The back half of a robot's column cover is wanted, 2,000 a year, white and seen from close by in hotel lobbies. Its datum lies midway between the column's two front edges at the foot, 3 mm behind the middle of the crowned front face. There it continues a base 186 mm wide and 35 mm deep at its edges, crowned 6 mm at the rear; 354 mm higher it is 199 mm wide and disappears into the shoulder. The front half meets it 17.5 mm behind the datum with a tongue 1.05 mm thick and 2.5 mm long down each side. Inside, a metal spine's rear face lies 31 mm behind the datum, and screws pass through it into the front half: four of 3.5 mm at ±55 across, heights 135 and 325, and two of 2.9 mm at ±74, height 34. A black liner passes through the foot; inside this cover it is at most 130.5 mm wide and 66.8 mm high.

At this volume a large visible cover is injection moulded. I choose PC-ABS, which stands knocks from luggage better than plain ABS, with a 2.5 mm wall; the 6 mm crown keeps the broad back from feeling slack.

The same screws should hold both halves, so each screw place has a well that runs in from the back to the spine's face. Its 2 mm floor is squeezed between screw head and metal, and the visible wall is not pulled in. The heads sit below the surface.

Along each side a rebate takes the front half's tongue with 0.15 mm of play. That keeps the two skins flush between screws and stops light showing through the seam.

The opening at the foot is 132 mm wide and 67.3 mm high, which leaves 0.5 mm over the liner and 0.75 mm on each side. The upper end stays plain, because the shoulder hides it, and so the mould is gated there.

The model, in CadQuery:

```python
"""Column rear. The origin is the brief's datum; x runs across, y up the column and z forward, so DOWN points to the rear."""

import math
import cadquery as cq

DOWN = cq.Vector(0, 0, -1)
SIDES = (1, -1)  # left, right
WALL = 2.5
SEAM = 0.3  # the gap between two covers
DECK_HALF = 66
COLUMN_LENGTH = 354
COLUMN_HALF_FOOT, COLUMN_HALF_TOP = 93, 99.5
COLUMN_DEPTH, COLUMN_EDGE_R = 35, 4.5
COLUMN_CROWN_REAR = 6
TUNNEL_TOP, TUNNEL_R = 65, 13  # the inside of the black liner's arch: height and corner radius
LARGE_CLEAR = 4
CLEAR = {2: 2.4, 3: 3.4, 4: 4.5, 5: 5.5, 6: 6.6}  # clearance holes, ISO 273
SPINE_BACK = -31
COLUMN_POSTS = [(x, y) for x in (-55, 55) for y in (135, 325)]
LEG_POSTS = [(-74, 34), (74, 34)]  # beside the opening at the foot
COLUMN_LAP, LAP_PLAY = (1.05, 2.5), 0.15  # the front's tongue, in a rebate of the rear
LINER_T = 2


def column_half(y):
    """Half the column's width at height y."""
    return COLUMN_HALF_FOOT + (COLUMN_HALF_TOP - COLUMN_HALF_FOOT) * y / COLUMN_LENGTH


def column_section(y, w):
    """Half the column's section, behind its seam, w inside the outside."""
    a, mid, r = column_half(y) - w, -COLUMN_DEPTH / 2, COLUMN_EDGE_R - w * 0.9
    crown, deep = COLUMN_CROWN_REAR, COLUMN_DEPTH / 2 - w
    sag = crown * ((a - 0.4 - r) / a) ** 2
    seam = mid + (1 if w else 0)
    flank, back, shoulder = mid - deep + r, mid - deep, mid - deep - crown + sag
    return (
        cq.Workplane("XZ", origin=(0, y, 0))
        .moveTo(a, seam)
        .lineTo(a - 0.35, flank)
        .bezier([(a - 0.35, flank), (a - 0.4, back), (a - 0.4 - r, shoulder)])
        .threePointArc((0, back - crown), (0.4 + r - a, shoulder))
        .bezier([(0.4 + r - a, shoulder), (0.4 - a, back), (0.35 - a, flank)])
        .lineTo(-a, seam)
        .close()
        .val()
    )


def column_body(w=0.0):
    ends = (-5, COLUMN_LENGTH + 5) if w else (SEAM / 2, COLUMN_LENGTH)
    return cq.Workplane(obj=cq.Solid.makeLoft([column_section(y, w) for y in ends], True))


def column_lap(side):
    """The rebate along one side of the seam that takes the front's tongue."""
    (thick, deep), seam = COLUMN_LAP, -COLUMN_DEPTH / 2

    def section(y):
        wall = column_half(y) - WALL
        inner, outer, tip = wall - 0.04 - 5 * LAP_PLAY, wall + thick + LAP_PLAY, seam - deep - LAP_PLAY
        points = [(inner, seam + 1), (outer, seam + 1), (outer - 0.05, tip), (inner + 0.05, tip)]
        return cq.Workplane("XZ", origin=(0, y, 0)).polyline([(side * x, z) for x, z in points]).close().val()

    return cq.Workplane(obj=cq.Solid.makeLoft([section(y) for y in (-1, COLUMN_LENGTH + 1)], True))


def column_wells(w):
    """Wells for the screws, w inside their outside: they widen toward the rear."""
    r, length = 6 - w, 15
    well = cq.Solid.makeCone(r, r + length * math.tan(math.radians(1.5)), length, cq.Vector(0, 0, 0), DOWN)
    return (
        cq.Workplane("XY", origin=(0, 0, SPINE_BACK - w))
        .pushPoints(COLUMN_POSTS + LEG_POSTS)
        .eachpoint(lambda loc: well.moved(loc), useLocalCoordinates=True)
    )


def screw_holes(spots, d):
    return cq.Workplane("XY", origin=(0, 0, -40)).pushPoints(spots).circle(d / 2).extrude(20)


opening_top = TUNNEL_TOP + LINER_T + SEAM
opening = (
    cq.Workplane("XY")
    .box(2 * DECK_HALF, opening_top + 70, 120)
    .translate((0, (opening_top - 70) / 2, 0))
    .edges("|Z and >Y")
    .fillet(TUNNEL_R + LINER_T)
)

cavity = column_body(WALL).cut(column_wells(0), clean=False)
result = (
    column_body()
    .cut(cavity, clean=False)
    .cut(column_wells(2), clean=False)
    .cut(screw_holes(COLUMN_POSTS, LARGE_CLEAR), clean=False)
    .cut(screw_holes(LEG_POSTS, CLEAR[3]), clean=False)
)
for k in SIDES:
    result = result.cut(column_lap(k), clean=False)
result = result.cut(opening, clean=False)
```
